A robot joint's round lid has to keep out grinding dust and splashes to IP54, and it comes off for service. The seal lies on the housing's rim, which is 146 mm outside and 134 mm inside, with four inner bosses for M3 screws on a 135 mm circle. Above it is the lid's flange, from 121 to 143.2 mm in diameter. A metal ring with a 143.6 mm bore stands on the same rim round the lid and holds that flange 0.4 mm above the rim, however hard the screws are tightened. Some grease may reach the seal. We need 600 a year.

With the gap fixed at 0.4 mm by metal, only the sheet's thickness sets the squeeze. I take 0.5 mm NBR, which bears grease: it is pressed by 0.1 mm, or 20%, and can't be crushed. A flat ring cut from sheet needs no mould.

The outside is 143.4 mm, so it drops into the metal ring with 0.1 mm to spare all round and centres itself. On the housing's wall that gives a sealing band 4.6 mm wide, and 2.5 mm outside each screw hole. The bore is 124 mm, smaller than the housing's, which leaves almost 4 mm of rubber on the inner side of each screw hole. The four holes are 3.1 mm, close round the M3 screws.

CAD program (CadQuery, mm):

```python
"""Shoulder cap gasket."""

from math import cos, radians, sin
import cadquery as cq


class Module:
    """One size of joint. z runs from the face that the joint drives to its cap; the housing's branch points along x."""

    def __init__(self, d, cap_d, cap_screw, cap_circle):
        self.d = d
        self.cap_d = cap_d
        self.cap_screw = cap_screw
        self.cap_circle = cap_circle


SHOULDER = Module(d=146, cap_d=124, cap_screw=3, cap_circle=135)
GASKET_T = 0.5


def polar(r, angle):
    return r * cos(radians(angle)), r * sin(radians(angle))


def circle_of(count, d, start=None):
    """Evenly spaced spots; they straddle the x axis unless a start angle is given."""
    return tuple(polar(d / 2, (180 / count if start is None else start) + 360 * k / count) for k in range(count))


m = SHOULDER

result = (
    cq.Workplane("XY")
    .circle(m.d / 2 - 1.3)
    .circle(m.cap_d / 2)
    .pushPoints(circle_of(4, m.cap_circle))
    .circle(m.cap_screw / 2 + 0.05)
    .extrude(GASKET_T)
)
```
